Design the side wall through which a music box's crank comes out and in which one end of its lid turns. Positions are from the middle of the bottom edge, back and up: the front and rear walls, 3.5 mm thick with outer faces at ±25.5 mm, each bring four fingers 3.9 mm high, starting at 4.2, 12.4, 20.6 and 28.8 mm; the 3.5 mm floor brings four tabs 3.8 mm wide at 11.1 mm pitch; the lid's pivot tab, 3 × 3.5 mm in section, turns about (17.3, 36.25), and the shut lid's top lies at 38 mm. The crank, a 2.5 mm wire in bearings of its own, runs through at (13.5, 22.5), and at assembly the wall must pass over its 5.8 mm knob and two bends; 200,000 a year.

The wall is laser-cut from 3.5 mm plywood, since every feature goes straight through. It is 51 mm deep and 38 mm high, level with the lid. Four notches of 4.1 mm at each end take the neighbours' fingers with 0.1 mm of glue room on each side, and four of 4 mm take the floor's tabs.

The lid's tab measures 4.6 mm across its corners, so it turns in a 5 mm hole with 0.4 mm of play and needs no metal hinge. That hole reaches up to 38.75 mm and would break through a straight top edge. A round ear of 5 mm radius, centred at 37 mm, leaves 3.25 mm of wood above it.

The crank hole is 7.5 mm: 1.7 mm more than the knob, which lets the wall tilt round the bends. Round the running wire it leaves 2.5 mm, so the wood never acts as a bearing.

The model, in CadQuery:

```python
"""Right wall."""

import cadquery as cq

DEPTH = 51
HEIGHT = 38
PLY = 3.5
FINGER = 4.1
FINGERS = 4
TABS = 4
SIDE_TAB, SIDE_TAB_PITCH = 4, 11.1
EAR_R, EAR_Z = 5, 37
HINGE_Y = 17.3
HINGE_Z = HEIGHT - PLY / 2
HINGE_HOLE = 5
CRANK_Y, CRANK_Z, CRANK_HOLE = 13.5, 22.5, 7.5


def make_left_wall():
    # As the right wall, but with no crank hole
    ear = cq.Workplane("XY").center(HINGE_Y, EAR_Z).circle(EAR_R).extrude(PLY)
    finger_slots = (
        cq.Workplane("XY")
        .center(0, (FINGERS + 0.5) * FINGER)
        .rarray(DEPTH - PLY, 2 * FINGER, 2, FINGERS)
        .rect(PLY, FINGER)
        .extrude(PLY)
    )
    tab_slots = (
        cq.Workplane("XY")
        .center(0, PLY / 2)
        .rarray(SIDE_TAB_PITCH, 1, TABS, 1)
        .rect(SIDE_TAB, PLY)
        .extrude(PLY)
    )
    return (
        cq.Workplane("XY")
        .box(DEPTH, HEIGHT, PLY, centered=(True, False, False))
        .union(ear)
        .cut(finger_slots)
        .cut(tab_slots)
        .faces(">Z")
        .workplane(origin=(0, 0, 0))
        .moveTo(HINGE_Y, HINGE_Z)
        .hole(HINGE_HOLE)
    )


result = (
    make_left_wall()
    .faces(">Z")
    .workplane(origin=(0, 0, 0))
    .moveTo(CRANK_Y, CRANK_Z)
    .hole(CRANK_HOLE)
)
```
